Stray magnetic fields from neighbouring machines can upset the turn counter on a servo motor's encoder board, so the board needs a screen round it and behind it, 60,000 times a year. The screen is bonded into a plastic cap; measured from the cap's floor, the bore widens from 43.4 mm to 44 at 17.2 mm and to 45 from 18.4 mm on, and a metal deck lies at 21.2 mm. The board, 39.5 mm across, lies at 10.7 to 11.9 mm with wires up to 2.6 mm from the floor, and enters blind as the cap goes on; seven pins reach in from one side, centred at 7.9 mm, over an area of 2.5 × 5.3 mm.

A screen for steady fields needs magnetic steel with few gaps, so I draw a cup from DC01, 1 mm thick. This soft steel draws deep and conducts flux well, and zinc plating keeps it from rusting.

The cup is 43.3 mm outside, just under the cap's bore, and 41.3 mm inside, which leaves 0.9 mm round the board. It is about 20.5 mm high and stays 0.7 mm off the deck.

The board goes in blind, so the mouth flares to 44.8 mm and gives it about 2.6 mm to spare on each side. The flare costs no extra forming: the cup is drawn with a flange, and the flange is trimmed within the die's 5 mm radius, where the wall is already curving out. The floor's outer edge has a 3.5 mm radius for the draw.

A window of 6 × 9 mm is pierced for the pins and leaves more than 1.7 mm round them. Tumbling takes off the burrs before plating.

CAD program (CadQuery, mm):

```python
"""Shield."""

import cadquery as cq

SIDE = 60
SIGNAL_Z = 69.3
CAP_INSIDE_END = 77.2
SHIELD_D, SHIELD_T, SHIELD_DRAW, SHIELD_R, SHIELD_WINDOW = 43.3, 1, 21.3, 3.5, (6, 9)
FLARE_R, FLARE_D = 5, 44.8
HALF = SIDE / 2


def shield_cup():
    """The drawn cup, with its floor on z = 0 and its mouth toward -z. Its flange is trimmed within the die's radius, which leaves a funnel for the board."""
    r, t, flange = SHIELD_D / 2, SHIELD_T, -SHIELD_DRAW
    cup = (
        cq.Workplane("XZ")
        .lineTo(r - SHIELD_R, 0)
        .tangentArcPoint((r, -SHIELD_R), relative=False)
        .lineTo(r, flange + FLARE_R)
        .tangentArcPoint((r + FLARE_R, flange), relative=False)
        .lineTo(HALF, flange)
        .lineTo(HALF, flange - t)
        .lineTo(r + FLARE_R, flange - t)
        .tangentArcPoint((r - t, flange + FLARE_R), relative=False)
        .lineTo(r - t, -SHIELD_R)
        .tangentArcPoint((r - SHIELD_R, -t), relative=False)
        .lineTo(0, -t)
        .close()
        .revolve(360, (0, 0, 0), (0, 1, 0))
    )
    return cup.intersect(cq.Workplane("XY").circle(FLARE_D / 2).extrude(-(SHIELD_DRAW + t)))


window = (
    cq.Workplane("XZ", origin=(0, 0, SIGNAL_Z - CAP_INSIDE_END))
    .rect(*SHIELD_WINDOW)
    .extrude(-SHIELD_D)
    .edges("|Y")
    .fillet(1)
)

result = shield_cup().cut(window)
```
